Air must not leak where a loudspeaker's horn is screwed to the front baffle, or it will hiss in loud bass. The baffle has a square opening of 154 mm with 8 mm corner radii. Around it is a rebate, 163 mm square with 12.5 mm corners and 2 mm deep. Everything is centred on the horn's axis. The horn's flat flange, 190 mm square, covers both and is pulled down by eight M5 screws until it touches the wood outside the rebate. There are two screws along each side, 87 mm out from the axis and 36 mm to either side of the middle.

The part you design fills that rebate. Users take the horn off and turn it by 90° now and then, so the seal must work in all four positions and recover each time. Damp storage, normal stage temperatures. We need 2,000 a year.

The flange stops on the wood, so the rebate alone decides how far the seal is pressed. I use closed-cell foam 3 mm thick: in a 2 mm rebate it is squeezed by a third, enough to follow small faults in wood and flange without being crushed.

It is a plain square ring, 162.6 mm outside, which leaves 0.2 mm of play on each side for laying it in. The inside follows the 154 mm opening. That makes the ring 4.3 mm wide, which a steel-rule die cuts cleanly from sheet and which can still be handled without tearing.

The ring is the same after each quarter turn, so it doesn't matter how the horn is refitted. It needs no screw holes, because all eight screws pass outside it.

The model, in CadQuery:

```python
"""Horn gasket."""

import cadquery as cq

PLAY = 0.2
CUTTER_R = 8
GASKET = 3
SEAL_W = 4.5
HORN_HOLE = 154

rim = SEAL_W - PLAY

opening = (
    cq.Workplane("XY")
    .rect(HORN_HOLE, HORN_HOLE)
    .extrude(GASKET)
    .edges("|Z")
    .fillet(CUTTER_R)
)

sheet = (
    cq.Workplane("XY")
    .rect(HORN_HOLE + 2 * rim, HORN_HOLE + 2 * rim)
    .extrude(GASKET)
    .edges("|Z")
    .fillet(CUTTER_R + rim)
    .cut(opening)
)

result = sheet
```
